- Links a servo's output gear to the shaft of its position sensor. Any looseness shows as wander at the output, so there must be none.
- Socket in the steel gear, measured from its mouth: 3.0 mm deep, 5.2 mm round, sides cut to 4.6 mm, one flat 2.0 mm from the axis.
- Sensor shaft: 3 mm round with one flat 1.0 mm from the axis on the same side. It enters from the mouth and ends 2.7 mm deep.
- The gear is pushed onto the shaft during assembly. The sensor's seat gives way at about 40 N.
- Only sensor friction loads it. Grease nearby, up to 50 °C.
- 200,000 a year.

Zero play and a gentle push fit call for a part that springs, so the key is a sleeve moulded in acetal.

Its round and its sides are 0.06 mm over the socket, 5.26 and 4.66 mm, and hold it in the gear. The wall at the flat is different. Its outside lies 1.8 mm from the axis, 0.2 mm short of the socket, so it stands free and can bend. Its inside is drawn 0.03 mm into the shaft's flat. Once fitted, it presses the shaft against the opposite wall.

Pressing the key in closes its bore, so the bore is moulded oblong, 3.12 × 3.06 mm. The sides then still clear the shaft, and only the two useful faces touch. This should keep the push near 24 N, which is to be tested.

A 0.3 mm chamfer at the mouth guides the shaft. The length of 2.95 mm fits the socket.

The part in FreeCAD (millimetres):

```python
"""Sensor key. The potentiometer's shaft enters at z = 0."""

import math

import FreeCAD as App
import Part
from FreeCAD import Vector

SEAT_LEAD_IN = 0.3
LEAD_IN = 0.15
SOCKET = (5.2, 4.6, 2)
KEY_PRESS = 0.06
KEY, KEY_L = (SOCKET[0] + KEY_PRESS, SOCKET[1] + KEY_PRESS, 1.8), 2.95  # pressed in by its round and its sides; its flat wall stands free
KEY_GRIP = 0.03  # so far that wall stands into the shaft's flat: it springs back, which leaves no play
POT_SHAFT_D = 3
POT_FLAT = 1
KEY_BORE = (POT_SHAFT_D + 2 * KEY_PRESS, POT_SHAFT_D + KEY_PRESS)  # oblong: it closes as the key is pressed in, and its sides still clear the shaft


def flatted(section, length):
    """A cylinder from z = 0, cut back at both sides and by one flat toward +y."""
    d, width, flat = section
    box = Part.makeBox(width, 2 * d, length, Vector(-width / 2, flat - 2 * d, 0))
    return Part.makeCylinder(d / 2, length).common(box)


def flatted_slot(size, flat, length):
    """A slot along x from z = 0, cut back by one flat toward +y."""
    r = size[1] / 2
    c = (size[0] - size[1]) / 2
    x = c + math.sqrt(r**2 - flat**2)
    left, right = Vector(-x, flat, 0), Vector(x, flat, 0)
    low_left, low_right = Vector(-c, -r, 0), Vector(c, -r, 0)
    wire = Part.Wire([
        Part.Arc(left, Vector(-c - r, 0, 0), low_left).toShape(),
        Part.LineSegment(low_left, low_right).toShape(),
        Part.Arc(low_right, Vector(c + r, 0, 0), right).toShape(),
        Part.LineSegment(right, left).toShape(),
    ])
    return Part.Face(wire).extrude(Vector(0, 0, length))


key = flatted(KEY, KEY_L)
key = key.makeChamfer(LEAD_IN, [e for e in key.Edges if e.BoundBox.ZMin > KEY_L - 0.01])
key = key.cut(flatted_slot(KEY_BORE, POT_FLAT - KEY_GRIP, KEY_L))
# the bore's rim at z = 0
rim = [e for e in key.Edges if e.BoundBox.ZMax < 0.01 and e.CenterOfMass.Length < KEY[2] - 0.1]
key = key.makeChamfer(SEAT_LEAD_IN, rim)

result = key
Part.show(result)
```
